The housing carries a tracked robot's drive shaft and joins reducer and chassis. All distances run outward from the reducer's face. The reducer has a pilot of 110 mm, 6 mm high, and takes eight M5 screws on a 135 mm circle. The chassis plate reaches from 0 to 10 mm, with a 150.3 mm bore and six M10 threads on a 176 mm circle. Two taper bearings, 45 × 85 × 20.75 mm, sit back to back, with the backs of their inner rings at 18 and 130 mm. Outside them a 70 × 90 × 10 mm seal runs on the wheel hub, whose flange begins at 190 mm. Ruts put 3.8 kN on the track, 230 mm out; the brake adds up to 500 N m. The reducer warms the housing to about 70 °C, in mud and water. Forty a year.

Everything here is round about one axis, so it is turned, from 6061-T6, which is light and anodises well against mud.

Heat decides the bearing fit. Aluminium outgrows an 85 mm steel ring by about 0.001 mm per degree, or 0.05 mm between 20 and 70 °C. An ordinary press of 0.04 mm would be gone. The seats are therefore 0.095 mm under size, which leaves about 0.045 mm when hot, and each has a lead-in for pressing.

Between the seats a 74 mm bore leaves shoulders for both outer rings. The 149.9 mm spigot fills the chassis plate, and a 15 mm flange of 198 mm diameter takes the M10 screws.

The 115 mm barrel leaves 15 mm of wall round the bearings. At its root 3.8 kN × 205 mm gives under 8 MPa, and an 8 mm fillet eases the corner. It ends at 145 mm, clear of the hub's flange.

CAD program (FreeCAD, mm):

```python
"""Hub housing."""

import math
import FreeCAD as App
import Part
from FreeCAD import Vector

CLEAR = {3: 3.4, 4: 4.5, 5: 5.5, 6: 6.6, 8: 9, 10: 11, 12: 13.5, 16: 17.5}  # clearance holes
PITCH = {3: 0.5, 4: 0.7, 5: 0.8, 6: 1, 8: 1.25, 10: 1.5, 12: 1.75, 16: 2}
LEAD_IN = 0.8
PRESS_IN_ALUMINIUM = 0.095  # T7: the taper bearings' cups stay tight when the reducer warms the housing
HUB_SPIGOT, HUB_FLANGE, HUB_BARREL = (149.9, 10), (198, 25), (115, 145)  # diameter, end
HUB_PCD, HUB_BORE = 176, 74
TAPER = (45, 85, 20.75)
TAPER_Z = (18, 130)
HUB_SEAL = (70, 90, 10)
REDUCER_PILOT = (110, 6)
REDUCER_PCD = 135
REDUCER_TAP = (5, 13)


def stack(z, *steps):
    """Cylinders along z, one after the other from z on: (diameter, end)."""
    cylinders = []
    for d, end in steps:
        cylinders.append(Part.makeCylinder(d / 2, abs(end - z), Vector(0, 0, min(z, end))))
        z = end
    return cylinders[0].multiFuse(cylinders[1:]).removeSplitter()


def bore(part, z, *steps):
    return part.cut(stack(z, *steps))


def rims(part, *which):
    """The round edges about z with the given (diameter, z)."""
    return [e for e in part.Edges if isinstance(e.Curve, Part.Circle)
            and any(abs(e.Curve.Radius - d / 2) < 1e-3 and (e.Curve.Center - Vector(0, 0, z)).Length < 1e-3 for d, z in which)]


def holes(part, places, d, depth):
    """Holes down from each place, along its own -z."""
    return part.cut([Part.makeCylinder(d / 2, depth, point, -up) for point, up in places])


def drill_depth(d, depth):
    """A blind tapped hole is drilled three pitches deeper than its thread."""
    return depth + 3 * PITCH[d]


def tapped(part, places, d, depth):
    part = holes(part, places, d, depth)
    return holes(part, places, d - PITCH[d], drill_depth(d, depth))


def circle(pcd, count, start=0):
    return [(pcd / 2 * math.cos(a), pcd / 2 * math.sin(a)) for a in (math.radians(start + 360 * k / count) for k in range(count))]


def on_face(points, z, way=1):
    """Places at height z, each a point and the way its z points."""
    return [(Vector(x, y, z), Vector(0, 0, way)) for x, y in points]


cups = TAPER_Z[0] + TAPER[2], TAPER_Z[1] - TAPER[2]
end, seat = HUB_BARREL[1], TAPER[1] - PRESS_IN_ALUMINIUM
outer_seat = seat, end - HUB_SEAL[2] - 1

housing = stack(0, HUB_SPIGOT, HUB_FLANGE, HUB_BARREL)
housing = bore(housing, 0, (REDUCER_PILOT[0], REDUCER_PILOT[1] + 2), (seat, cups[0]), (HUB_BORE, cups[1]), outer_seat, (HUB_SEAL[1], end))
housing = housing.makeChamfer(LEAD_IN, rims(housing, (HUB_SPIGOT[0], 0), (REDUCER_PILOT[0], 0), (seat, REDUCER_PILOT[1] + 2), outer_seat, (HUB_FLANGE[0], HUB_SPIGOT[1]), HUB_FLANGE, HUB_BARREL, (HUB_SEAL[1], end)))
housing = housing.makeFillet(8, rims(housing, (HUB_BARREL[0], HUB_FLANGE[1])))
housing = holes(housing, on_face(circle(HUB_PCD, 6), HUB_FLANGE[1]), CLEAR[10], HUB_FLANGE[1])
housing = tapped(housing, on_face(circle(REDUCER_PCD, 8, 22.5), 0, -1), *REDUCER_TAP)

result = housing
Part.show(result)
```
